Two folding propeller blades hang on a drone's motor by this piece, which sits on the rotor's flat cap and turns with it.

**Neighbours, from the rotor's axis and the cap's face**
- Cap: solid for 13 mm round the axis, where it can be tapped M3. The shaft's head, 11 mm across, stands 1.5 mm proud.
- Blade pins: 25 mm either side, 8 mm in diameter (8.03 mm where they are pressed into this piece), with a flange 11 mm across and 1.4 mm thick at the lower end.
- Blade roots: 8 mm thick and 10.7 mm in radius about the pin, with a 1.5 mm washer below and 0.5 mm above.
- A 3 mm top plate holds the pins' upper ends and needs support between them.

**Duty**
- Each blade pulls 1.85 kN outward at 6,290 rpm; torque peaks at 2.9 N m.
- Blades fold about 90° each way, then stop.
- 800 a year, for outdoor use.

The two pulls balance through this piece, so it is a straight tie between the pins: a bar 72 x 22 x 6 mm with round ends, milled from 7075 in two set-ups. A whole 1.85 kN along it would put 24 MPa on its middle section of about 78 mm². Without the top plate's help the blades would also pull 8.3 mm above that section's centre and bend it, which brings its upper face to about 220 MPa; 7075-T6 yields at about 500 MPa.

The pins press in from below. Recesses 1.5 mm deep take their flanges, and one 2 mm deep clears the shaft's head, so the bar lies flat on the cap. Four M3 holes at ±6.5 and ±5.5 mm carry the torque at 8.5 mm radius, 85 N each.

Two pillars, 4 mm thick and as wide as the bar, rise 10 mm: the height of root and washers. They carry the top plate. Their outer faces are 11 mm from the pins, so a root turns past with 0.3 mm to spare until its side meets the pillar's edge just beyond 90°. The hub screws' heads fit between them.

The part in build123d (millimetres):

```python
"""Blade clamp."""

from build123d import *

CLEAR = {2: 2.2, 3: 3.2, 4: 4.3}  # clearance drills
SHAFT_HEAD = 11
SHAFT_HEAD_H = 1.5
PIVOT_R = 25
CLAMP_WIDTH = 22
CLAMP_H = 6
CLAMP_BLOCK = 28
CLAMP_EYE = 8
CLAMP_PILLAR = 4  # two pillars carry the plate and stop the blades' fold
CLAMP_HOLES = [(sx * 6.5, sy * 5.5) for sx in (-1, 1) for sy in (-1, 1)]
PIVOT = 8
PIVOT_FLANGE = 11
PIVOT_FLANGE_H = 1.5
WASHER = 0.5
ROOT = 8
FRICTION = 1.5
CLAMP_GAP = FRICTION + ROOT + WASHER
LOW = (Align.CENTER, Align.CENTER, Align.MIN)
CUT = Mode.SUBTRACT
Z = Vector(0, 0, 1)


def boss(at, way, d, length, mode=Mode.ADD):
    with Locations(Plane(at, z_dir=way)):
        Cylinder(d / 2, length, align=LOW, mode=mode)


def hole(at, way, d, depth):
    boss(at, way, d, depth, CUT)


def block(xs, ys, zs, mode=Mode.ADD):
    with Locations((min(xs), min(ys), min(zs))):
        Box(abs(xs[1] - xs[0]), abs(ys[1] - ys[0]), abs(zs[1] - zs[0]), align=Align.MIN, mode=mode)


def both(width):
    return (-width / 2, width / 2)


PIVOTS = [(x, 0) for x in both(2 * PIVOT_R)]
CLAMP_RECESS = (SHAFT_HEAD + 0.1, SHAFT_HEAD_H + 0.5)
FLANGE_RECESS = (PIVOT_FLANGE + 0.2, PIVOT_FLANGE_H)

with BuildPart() as clamp:
    with BuildSketch():
        SlotCenterToCenter(2 * PIVOT_R, CLAMP_WIDTH)
    extrude(amount=CLAMP_H)
    for s in (-1, 1):
        block((s * CLAMP_BLOCK / 2, s * (CLAMP_BLOCK / 2 - CLAMP_PILLAR)), both(CLAMP_WIDTH), (CLAMP_H, CLAMP_H + CLAMP_GAP))
    hole((0, 0, 0), Z, *CLAMP_RECESS)
    hole((0, 0, 0), Z, CLAMP_EYE, CLAMP_H)
    for x, y in CLAMP_HOLES:
        hole((x, y, 0), Z, CLEAR[3], CLAMP_H)
    for x, y in PIVOTS:
        hole((x, y, 0), Z, *FLANGE_RECESS)
        hole((x, y, 0), Z, PIVOT, CLAMP_H)

result = clamp.part
```
